The sensors on the stacker's forks get their wiring through a flexible cable carrier that rises and falls with the mast. At the top it turns over a pulley, which is your part. One per truck, 200 a year.

From the pulley's axis: the carrier is 18 deep and 36 wide, and the middle of its depth runs at a radius of 60 through half a turn. A plate lies 75 above the axis. The pulley turns on a fixed steel axle of 24.8 diameter, between two fixed faces 47 apart and 40 in diameter.

The load is only the carrier's weight, about 20 N, at around 10 rpm. Nobody will ever grease it, and the carrier's plastic links mustn't be chafed.

At 20 N and 10 rpm a rolling bearing would be wasted. Acetal runs dry on steel and is kind to plastic links, so the pulley is its own bearing. At 200 a year it is turned and bored from rod, with no tool to pay for.

The carrier is 18 deep, so the tread lies at a radius of 60 − 9 = 51. Between the flanges there are 38 mm, 1 to spare on each side of the carrier. The flanges are 4 thick and 132 across. They reach 15 above the tread, which holds most of the carrier's depth, and pass 9 below the plate. Their inner edges are rounded to a radius of 1 at the rim: the links run in there with only 1 to spare, and would chafe on a sharp corner.

The bore is 25, with 0.2 of play on the axle. Its full width of 46 steadies the pulley and leaves 1 mm of float between the end faces. The body stays solid: webs would add turning time and save no plastic, since the same rod is bought and the rest ends as chips.

The part in build123d (millimetres):

```python
"""Cable pulley."""

import math
from functools import cache
from build123d import *

SHEAVE_R = 60
PULLEY_W = 46
CONDUIT_D = 18
Z = Vector(0, 0, 1)


def corner_edges(points, closed, shift=0):
    """Lines through points (x, y) or (x, y, radius), rounded at those with a radius, and shifted to the left."""
    spots, path = [Vector(p[0], p[1]) for p in points], []
    for k, p in enumerate(spots):
        first, last = k == 0 and not closed, k == len(spots) - 1 and not closed
        a = (spots[k + 1] - p if first else p - spots[k - 1]).normalized()
        b = a if last else (spots[(k + 1) % len(spots)] - p).normalized()
        p = p + (Z.cross(a) + Z.cross(b)) * (shift / (1 + a.dot(b)))
        if len(points[k]) == 2:
            path.append([p])
            continue
        turn = math.atan2(a.cross(b).Z, a.dot(b))
        radius = points[k][2] - math.copysign(1, turn) * shift
        run = radius * math.tan(abs(turn) / 2)
        path.append([p - a * run, p + (b - a).normalized() * (radius / math.cos(turn / 2) - radius), p + b * run])
    edges = []
    for here, there in zip(path, path[1:] + [path[0] if closed else None]):
        if len(here) == 3:
            edges.append(Edge.make_three_point_arc(*here))
        if there and (there[0] - here[-1]).length > 1e-6:
            edges.append(Edge.make_line(here[-1], there[0]))
    return edges


def upward(edges):
    face = Face(Wire(edges))
    return face if face.normal_at().Z > 0 else -face


def outline(points):
    return upward(corner_edges(points, True))


def section(profile):
    """The half section (radius, z) of a round piece, to revolve about Z."""
    return Plane.XZ * outline(profile)


def groove_profile(bore, width, tread, rim, flange, edge):
    """A flanged wheel: from its bore at -z round the outside to its bore at +z; edge is the radius inside the flanges' rims."""
    z = width / 2
    return [(bore[0], -z), (rim, -z), (rim, flange - z, edge), (tread, flange - z), (tread, z - flange), (rim, z - flange, edge), (rim, z), (bore[1], z)]


CABLE_PULLEY = groove_profile((12.5, 12.5), PULLEY_W, SHEAVE_R - CONDUIT_D / 2, 66, 4, 1)   # rounded, so that the links don't chafe as they run in


@cache
def make_cable_pulley():
    with BuildPart() as pulley:
        revolve(section(CABLE_PULLEY))
    return pulley.part


result = make_cable_pulley()
```
